A cover for the underside of a washing drone's electronics bay, fitted from below. Datum: body centre in the plane of the six arms; x right, y forward, z up.

- Meets an upper cover near z = 0, whose twelve-sided rim is 256 mm across the arm sides and 248 across the others. That rim lies at z = 2; a sponge H-profile fills the 2 mm below it and laps each cover by 4 mm.
- 30 mm arms leave every 60° from x, in grommets for 35 mm holes in 2 mm panels.
- Four leg sockets in 36 mm foam sleeves cross z = −21 at (±84.3, ±50), leaning outward 22° in x. Sockets and sleeves go in from below, along their axes, once the cover is on.
- Four M3 posts end at z = −41, at (±43.3, ±25).
- Grommets for 12 mm holes at (−96, ±12); for 8 mm holes at (−72, −78), (−72, −66), (−76, ±26), (−88, 27), (96, ±8).
- A battery strap passes at z = −58.
- Spray, detergent, sun; it carries only itself.
- 200 a year.

The shell keeps water out and carries no load, so a thin skin is enough. At 200 a year a thermoforming tool is far cheaper than an injection mould of this size. ASA stands sunlight. A 3 mm sheet draws down to a little under 2 mm on average, as the rim's 510 cm² stretch to 780 cm²; the model takes 1.9 mm, which suits grommets made for 2 mm panels.

The sides lean in 1.6 mm over the first 30 mm, about 3°, and then more steeply to the floor. With 10 mm outside radii, the sheet thins less at the corners and leaves the tool.

The floor's inner face is at z = −41, on the posts; its outer face at −42.9 stays 15 mm above the strap. The arm holes are centred on the rim, so each is a half circle and the shell goes up past fitted arms.

The leg ports are cut 34 mm wide along the leaning axes and squeeze the 36 mm foam by 1 mm all round. A 3 mm hole in the middle of the floor drains what still gets in.

The model, in CadQuery:

```python
"""Lower shell."""

import math
import cadquery as cq


def polar(radius, angle):
    return radius * math.cos(math.radians(angle)), radius * math.sin(math.radians(angle))


def tan(angle):
    return math.tan(math.radians(angle))


HOVER = 600  # skids above the ground
ARM_Z = HOVER + 506
ARM_ANGLES = [0, 60, 120, 180, 240, 300]
CLEAR = {2.5: 2.7, 3: 3.4, 4: 4.5, 6: 6.6}
ARM_FLAT = 128
SIDE_FLAT = 124
SHELL_WALL = 1.9
SHELL_EDGE = 5
FLOOR_Z = -41 - SHELL_WALL
BELLY_ROWS = [(0, 0), (-30, 1.6), (FLOOR_Z, 12)]
GROMMET_HOLE = 35
LEG_PORT_D = 34
LEAD_EXITS, LEAD_EXIT_D = [(-96, 12), (-96, -12)], 12
CABLE_EXITS = {"pump": (-72, -78), "pump control": (-72, -66), "battery data": (-76, -26), "satellite aerial": (-76, 26), "radio aerial": (-88, 27),
               "camera": (96, 8), "radar": (96, -8)}  # one grommet a cable, all to the sides of the battery, which slides out forward below this cover
EXIT_D, DRAIN_D = 8, 3
PLATE_T = 2
PLATE_GAP = 38
PLATE_Z = PLATE_GAP / 2
POSTS = [polar(50, angle) for angle in (30, 150, 210, 330)]
LEG_SPLAY = 22
LEG_Y = 50
SKID_X = 275
FOAM_D = 26
SKID_Z = HOVER + FOAM_D / 2


def leg_x(z):
    return SKID_X - (z - SKID_Z) * tan(LEG_SPLAY)


LEG_TOP = ARM_Z - PLATE_Z - PLATE_T
LEG_TOP_X = leg_x(LEG_TOP)


def holes(body, ports, d, depth):
    for at, along in ports:
        body = body.cut(cq.Workplane(cq.Plane(origin=at, normal=along)).circle(d / 2).extrude(depth))
    return body


def body_corners(inset):
    flat = ARM_FLAT - inset
    half = 2 * (SIDE_FLAT - inset - polar(flat, 30)[0])
    corners = []
    for angle in ARM_ANGLES:
        c, s = polar(1, angle)
        corners += [(flat * c - y * s, flat * s + y * c) for y in (-half, half)]
    return corners


def facets(rows):
    """A solid with twelve flat sides through rows of height and inset."""
    rings = [[(x, y, z) for x, y in body_corners(inset)] for z, inset in rows]
    outlines = [rings[0], rings[-1]]
    for a, b in zip(rings, rings[1:]):
        outlines += [[a[k - 1], a[k], b[k], b[k - 1]] for k in range(len(a))]
    faces = [cq.Face.makeFromWires(cq.Wire.makePolygon(points, close=True)) for points in outlines]
    return cq.Workplane(obj=cq.Solid.makeSolid(cq.Shell.makeShell(faces)))


def inside_rows(rows, wall):
    """The rows of the surface that lies one wall inside a flat-ended stack of sloping sides."""
    way = math.copysign(1, rows[-1][0] - rows[0][0])
    slopes = [(b[1] - a[1]) / (b[0] - a[0]) for a, b in zip(rows, rows[1:])]
    starts = [a[1] - slope * a[0] + wall * math.hypot(1, slope) for a, slope in zip(rows, slopes)]
    knees = [(q - p) / (m - n) for p, q, m, n in zip(starts, starts[1:], slopes, slopes[1:])]
    first = rows[0][0] - way * wall * bool(rows[0][0])
    return [(z, starts[max(k - 1, 0)] + slopes[max(k - 1, 0)] * z) for k, z in enumerate([first, *knees, rows[-1][0] - way * wall])]


def belly_form(wall=0):
    return facets(inside_rows(BELLY_ROWS, wall)).edges("not >Z").fillet(2 * SHELL_EDGE - wall)


def arm_ports(z=0):
    return [(cq.Vector(*polar(ARM_FLAT + 1, angle), z), -cq.Vector(*polar(1, angle), 0)) for angle in ARM_ANGLES]


def leg_ports():
    down_x, down_z = polar(1, LEG_SPLAY - 90)
    axes = [(cq.Vector(LEG_TOP_X * side, y, LEG_TOP - ARM_Z), cq.Vector(down_x * side, 0, down_z)) for side in (1, -1) for y in (-LEG_Y, LEG_Y)]
    return [(top + way * 32, -way) for top, way in axes]


FLOOR_HOLES = [(POSTS, CLEAR[3]), (LEAD_EXITS, LEAD_EXIT_D), (list(CABLE_EXITS.values()), EXIT_D), ([(0, 0)], DRAIN_D)]

shell = belly_form().cut(belly_form(SHELL_WALL))
shell = holes(shell, arm_ports(), GROMMET_HOLE, 6)
shell = holes(shell, leg_ports(), LEG_PORT_D, 30)
for places, d in FLOOR_HOLES:
    shell = shell.cut(cq.Workplane("XY", origin=(0, 0, FLOOR_Z)).pushPoints(places).circle(d / 2).extrude(8))

result = shell
```
